Inside the left bracket of a welding positioner, a panel must hold the mains inlet, mains switch and speed potentiometer, which show through windows in the 8 mm bracket. It also closes the control box on that side.

With y from the back of the box's front wall and z from the deck, the centres are: inlet (220, 57), cut-out 27.5 × 32 mm; switch (182, 51), cut-out 22.2 × 30.2; potentiometer (61, 59), 8 mm bush with an anti-turn tab 11.5 mm behind it. Inlet and switch snap into 1.5 mm sheet. An earth stud sits at (222, 27).

The box is 240 mm long inside. M4 threads wait in the deck 12 mm from the bracket, at y = 33 and 131. The lid rests at z = 103 and is screwed down at y = 16 and 178, also 12 mm from the bracket. Plugging in pushes on the panel by hand. We make 60 a year.

The snap-in parts fix the sheet at 1.5 mm, which is soft on its own. Two bends make it a channel: a wall 103 mm high with 19 mm lips at top and bottom. The lips stiffen it against the push of a plug, and each has a second job. The lower one is screwed to the deck and the upper one carries the lid on two pressed M4 nuts.

The upper lip would hide the lower screws, so 9 mm holes above them let a driver through. The wall lies flat against the bracket, which backs it up round the windows when a plug is pulled out. Plugging in pushes it away from the bracket, and then the lips alone carry the push, to the deck and the lid.

DC01 is laser-cut with all openings in one pass, then bent and coated. The panel is 239 mm long, 0.5 mm short at each end. A 3 mm hole beside the potentiometer's catches its tab, so the body can't turn with the knob. The earth stud has its own 4 mm hole. The inner face round it is masked before coating, so that the earth lug lies on bare steel.

The part in CadQuery (millimetres):

```python
"""Control panel. Left wall of the box; inlet, switch and potentiometer sit in it behind the bracket's windows.

The bracket's inner face lies at x = -208, the back of the box's front wall at y = 59 and the deck at z = 45.
"""

import cadquery as cq

BOX_T = 5
BOX_LID_T = 2
COVER_T = 1.5
CLEAR = {3: 3.4, 4: 4.5, 5: 5.5, 6: 6.6, 8: 9, 10: 11}
CLINCH_HOLE = {4: 5.4, 5: 6.4, 8: 10.5}
SEAM = 0.5  # gap between neighbouring sheets
DECK_Z = 45
BRACKET_X = 208
BOX_FRONT = 54
BOX_REAR = 299
BOX_TOP = 150
PANEL_LIP, PANEL_SCREWS, LID_SCREWS, DRIVER_HOLE = 19, [(-196, 92), (-196, 190)], [(-196, 75), (-196, 237)], 9
INLET_AT = (279, 102)
INLET_CUT = (27.5, 32)
ROCKER_AT = (241, 96)
ROCKER_CUT = (22.2, 30.2)
KNOB_AT = (120, 104)
POT_HOLE = 8.3
POT_TAB = 11.5
PANEL_STUD = (281, 72)

wall = COVER_T / 2 - BRACKET_X
low, high = DECK_Z + COVER_T / 2, BOX_TOP - BOX_LID_T - COVER_T / 2
front = BOX_FRONT + BOX_T + SEAM
length = BOX_REAR - BOX_FRONT - BOX_T - 2 * SEAM
height = BOX_TOP - BOX_LID_T - DECK_Z

# Bent sheet: wall with a lip at the bottom and the top
inside = (
    cq.Workplane("XY", origin=(COVER_T - BRACKET_X, front, DECK_Z + COVER_T))
    .box(PANEL_LIP, length, height - 2 * COVER_T, centered=False)
    .edges("|Y and <X")
    .fillet(COVER_T)
)
panel = (
    cq.Workplane("XY", origin=(-BRACKET_X, front, DECK_Z))
    .box(PANEL_LIP, length, height, centered=False)
    .edges("|Y and <X")
    .fillet(2 * COVER_T)
    .cut(inside)
)

# Screw holes in the lips
for z, d, places in ((low, CLEAR[4], PANEL_SCREWS), (high, DRIVER_HOLE, PANEL_SCREWS), (high, CLINCH_HOLE[4], LID_SCREWS)):
    panel = panel.cut(
        cq.Workplane("XY", origin=(0, 0, z)).pushPoints(places).circle(d / 2).extrude(COVER_T, both=True)
    )

# Openings in the wall
inlet = (
    cq.Workplane("YZ", origin=(wall, 0, 0))
    .center(*INLET_AT)
    .rect(*INLET_CUT)
    .extrude(COVER_T, both=True)
    .edges("|X")
    .fillet(2)
)
openings = (
    cq.Workplane("YZ", origin=(wall, 0, 0))
    .moveTo(*ROCKER_AT)
    .rect(*ROCKER_CUT)
    .moveTo(*PANEL_STUD)
    .circle(4 / 2)
    .moveTo(*KNOB_AT)
    .circle(POT_HOLE / 2)
    .moveTo(KNOB_AT[0] + POT_TAB, KNOB_AT[1])
    .circle(1.5)
    .extrude(COVER_T, both=True)
)

result = panel.cut(inlet).cut(openings)
```
